- Carries cooling water between a flange on a moving carrier and a flexible hose.
- Datum: centre of the socket floor in the flange. The socket is 9.6 mm across and 8 mm deep, opens forward, and has a 1.2 mm lip round its mouth for a weld.
- The flange is 304 stainless.
- Hose end: it points straight down, 28.5 mm forward of the datum, with its end 77 mm below.
- The hose has a 3/8 inch compression fitting, which needs straight, round tube.
- A second tube runs parallel, 20 mm to one side, and ends 24 mm higher.
- Water at 4 bar; the carrier travels 150 mm and the hose follows.
- 400 a year.

The fitting decides the outside diameter: 3/8 inch, or 9.525 mm. Welding to a 304 flange decides the material. With a 1.6 mm wall the bore is 6.3 mm, and 4 bar stresses the wall to about 1 MPa.

One 90° bend takes the tube from forward to down, with no joint between flange and hose. Only 28.5 mm is available forward, so the bend is tight: 14.5 mm on the centreline, about 1.5 diameters. It is made over a mandrel to keep the tube round.

That leaves 14 mm straight at the flange. The socket and weld lip cover 9.2 mm of it, so the bend begins 4.8 mm clear of the weld. Below the bend, 62.5 mm is straight for the compression fitting. Both outer edges are chamfered 0.3 mm, which helps the tube into socket and fitting.

CAD program (CadQuery, mm):

```python
"""Long tube."""

import math

import cadquery as cq

LEAD_IN = 0.3
COLLAR_FRONT = -61
WATER_Z = 17
FLANGE_T = 9.5
FLANGE_SOCKET = 8
TUBE_D = 9.525
TUBE_WALL = 1.6
TUBE_BEND = 14.5
TUBE_X = -91
TUBE_START = COLLAR_FRONT - FLANGE_T + FLANGE_SOCKET
LONG_TUBE_END = -60
end = LONG_TUBE_END

path = (
    cq.Workplane("XZ")
    .lineTo(TUBE_X - TUBE_START + TUBE_BEND, 0)
    .tangentArcPoint((TUBE_X - TUBE_START, -TUBE_BEND), relative=False)
    .lineTo(TUBE_X - TUBE_START, end - WATER_Z)
)

tube = (
    cq.Workplane("YZ")
    .circle(TUBE_D / 2)
    .circle(TUBE_D / 2 - TUBE_WALL)
    .sweep(path)
)

# outer rims of the two end faces
tube = (
    tube.faces(">X or <Z")
    .edges()
    .filter(lambda e: e.Length() > math.pi * (TUBE_D - TUBE_WALL))
    .chamfer(LEAD_IN)
)

result = tube
```
